Please do the rear half of the upper-arm cover for a reception robot; the front half already exists. It only has to look good and stand being gripped. White, 24 a year, and the same piece must fit left and right.

Datum: the arm's centreline at the height of the shoulder's roll axis, which runs fore and aft 16 mm outboard of it; x sideways, y rearward, z up. The arm's core is a 30 × 20 mm tube with its rear face at y 10. The front half meets yours at y 0 and sends two pegs through the tube at z −108 and −140; their ends take 3.5 mm tapping screws from behind.

A 10 mm thick gear sector, centred on y 0, sticks out sideways above z −50. The shoulder's cap hangs down to z −4, and the arm swings up 60° beneath it. At the bottom, a plate 84 × 72 mm at z −205 closes the cover. The torso stands 72 mm from the centreline.

The shape bulges, narrows again and carries posts inside, so at 24 a year I print it in PA12 powder, then fill and paint it. A 2.5 mm skin is stiff enough for a hand's grip at this size.

Two 12 mm posts reach in to the tube's rear face. Each has a 4 mm hole and a 7.5 mm tunnel that stops 3 mm short of the tube. The screw heads sit deep inside, and the screws draw both halves against the tube.

The widest point, about 59 mm from the centreline, leaves some 13 mm to the torso. The hem ends at z −205, around the closing plate. At the top the edge falls from z −5 in the middle to about −26 at the sides. A 16 mm slot across the parting line gives the gear 3 mm on each face. Everything is symmetrical about the centreline, so one piece serves both arms.

The model, in CadQuery:

```python
"""Arm back."""

import math
import cadquery as cq

SKIN = 2.5
SPAR_SIZE, SPAR_COVERS = (30, 20), (-108, -140)
ARM_FRONT = [(30, 20, 14), (38, -36, 60), (62, -82, 55), (43, -170, 200), (48, -235, 14)]
ARM_SIDE = [(29, 30), (31, -30, 20), (44, -58, 16), (48, -100, 16), (40, -165, 150), (40, -245)]
ARM_TOP = [(24, -5, 35), (46, -42), (70, -42)]
ARM_HEM, ARM_EDGE, GEAR_SLOT = -205, 11, (16, 50)


def both(half):
    """A whole outline, counterclockwise, from its half at +u."""
    return [(-c[0], *c[1:]) for c in half] + half[::-1]


def shifted(corners, t):
    """The closed outline that runs t to the left of this one, with concentric bends."""
    points = [cq.Vector(*c[:2]) for c in corners]
    lefts = [cq.Vector(0, 0, 1).cross(b - a).normalized() for a, b in zip(points, points[1:] + points[:1])]
    result = []
    for corner, point, before, after in zip(corners, points, lefts[-1:] + lefts[:-1], lefts):
        moved = point + (before + after) * (t / (1 + before.dot(after)))
        radius = corner[2] - t * math.copysign(1, before.cross(after).z) if len(corner) > 2 else 0
        result.append((moved.x, moved.y, radius))
    return result


def outline(corners, inset=0):
    """The sketch inside these corners, or inset from them all round."""
    corners = shifted(corners, inset)
    sketch = cq.Sketch().face(cq.Wire.makePolygon([cq.Vector(u, v, 0) for u, v, _ in corners], close=True))
    for u, v, radius in corners:
        if radius:
            sketch = sketch.reset().vertices(cq.selectors.NearestToPointSelector((u, v, 0))).fillet(radius)
    return sketch.reset()


def arm_body(inset):
    """The body that has both outlines, with rounded edges where they meet."""
    column = cq.Workplane("XZ", origin=(0, 100, 0)).placeSketch(outline(both(ARM_FRONT), inset)).extrude(200)
    beam = cq.Workplane("YZ", origin=(-300, 0, 0)).placeSketch(outline(both(ARM_SIDE), inset)).extrude(600)
    return (
        column.intersect(beam)
        .edges("((>Z) or (<Z) or (not |X)) and (not |Y)")
        .fillet(ARM_EDGE - inset)
    )


COVER_POINTS = [(0, z) for z in SPAR_COVERS]


def bosses(y, diameter):
    """Round bars at the cover's screws, from y toward the back."""
    return cq.Workplane("XZ", origin=(0, y, 0)).pushPoints(COVER_POINTS).circle(diameter / 2).extrude(-50)


spar = SPAR_SIZE[1] / 2
posts = bosses(spar, 12).intersect(arm_body(SKIN / 2))
back = (
    cq.Workplane("XZ", origin=(0, 0.15, 0))
    .placeSketch(outline(both([*ARM_TOP, (70, ARM_HEM)])))
    .extrude(-80)
)
gear_slot = cq.Workplane("XY").box(140, GEAR_SLOT[0], 2 * GEAR_SLOT[1]).edges("|X").fillet(4)

cover = (
    arm_body(0)
    .cut(arm_body(SKIN))
    .intersect(back)
    .cut(gear_slot)
    .union(posts)
    .cut(bosses(spar, 4))
    .cut(bosses(spar + 3, 7.5))
)

result = cover
```
